Two upright ribs stand behind each upper hull of an underwater vehicle and carry an instrument of up to 1.2 kg between them; this is one rib, and twelve are needed a year. Measured from the flat end face of the hull's ring and from the hull's axis, M6 screws come through the ring at 120 mm above and 114 below, an instrument shelf 12 mm thick is held by two M5 screws on the axis at 50 and 110 mm behind, and M8 tie rods for foam blocks cross at 15 behind and 60 below, and at 170 behind on the axis. The foam lifts a pair with about 35 N, the whole sits in sea water and gets knocked at launch, and it may reach 300 mm behind the ring.

The loads are small, but the rib takes knocks and lives in salt water, so I rout it from 20 mm acetal plate. It needs no coating and gives a little instead of denting.

The outline starts as tall as the ring's screws require and tapers to a rounded tip 263 mm back. Two windows take out material that carries nothing. Between them stays a 36 mm bar along the axis, which holds the shelf's screws and the rear tie rod. A 28 mm upright along the ring holds the front tie rod.

The ring's screws enter the end face, so there are two M6 threads there, 17 mm deep in the middle of the thickness. That leaves 7 mm of plastic on each side. The profile and holes are symmetrical through the thickness, so one pattern serves both sides of both hulls.

The part in OpenSCAD (millimetres):

```openscad
// Tail rib.

$fn = 96;

RING_T = 25;
TAIL_Y = 425;
TAIL_RODS = [[15, -60], [170, 0]];
RIB_T = 20;
TAIL_L = 285;
RIB_TOP = 120;
RIB_BOTTOM = -114;
SHELF_SCREW = 30;
TAIL_SENSOR_Y = 530;
PITCH_6 = 1;
CLEAR_5 = 5.5;
CLEAR_8 = 9;
ARC_STEPS = 32;
EPS = 0.01;

TAIL_FACE = TAIL_Y + RING_T;
RIB_SHELF_SCREWS = [for (side = [-1, 1]) [TAIL_SENSOR_Y - TAIL_FACE + side * SHELF_SCREW, 0]];

function xy(corner) = [corner[0], corner[1]];
function unit(v) = v / norm(v);

// The points of a corner, rounded where it has a radius.
function rounded(before, corner, after) =
    len(corner) < 3 ? [corner] :
    let (
        radius = corner[2],
        here = xy(corner),
        a = unit(xy(before) - here),
        b = unit(xy(after) - here),
        angle = acos(a * b) / 2,
        centre = here + unit(a + b) * radius / sin(angle),
        start = here + a * radius / tan(angle) - centre,
        from = atan2(start[1], start[0]),
        sweep = sign(b[0] * a[1] - b[1] * a[0]) * (180 - 2 * angle)
    )
    [for (i = [0 : ARC_STEPS])
        let (t = from + sweep * i / ARC_STEPS)
        centre + radius * [cos(t), sin(t)]];

// A face from corners [x, y] or [x, y, radius].
module outline(corners) {
    n = len(corners);
    polygon([for (k = [0 : n - 1])
        each rounded(corners[(k + n - 1) % n], corners[k], corners[(k + 1) % n])]);
}

// A hole down from the origin.
module drill(diameter, depth) {
    translate([0, 0, -depth])
        cylinder(d = diameter, h = depth + EPS);
}

// Blind tapped hole, drilled two pitches deeper than the thread.
module tap(size, depth, pitch) {
    drill(size, depth);
    drill(size - pitch, depth + 2 * pitch);
}

module tail_rib() {
    difference() {
        linear_extrude(RIB_T)
            difference() {
                outline([[0, RIB_TOP + 12], [90, RIB_TOP + 4, 100], [TAIL_L, 0, 25], [90, RIB_BOTTOM - 8, 100], [0, RIB_BOTTOM - 10]]);
                outline([[28, 18, 8], [205, 18, 8], [82, 98, 60], [28, 102, 8]]);
                outline([[28, -18, 8], [205, -18, 8], [82, -96, 60], [28, -98, 8]]);
            }
        for (p = RIB_SHELF_SCREWS)
            translate([p[0], p[1], RIB_T])
                drill(CLEAR_5, RIB_T + EPS);
        for (p = TAIL_RODS)
            translate([p[0], p[1], RIB_T])
                drill(CLEAR_8, RIB_T + EPS);
        for (y = [RIB_TOP, RIB_BOTTOM])
            translate([0, y, RIB_T / 2])
                rotate([0, -90, 0])
                    tap(6, 17, PITCH_6);
    }
}

tail_rib();
```
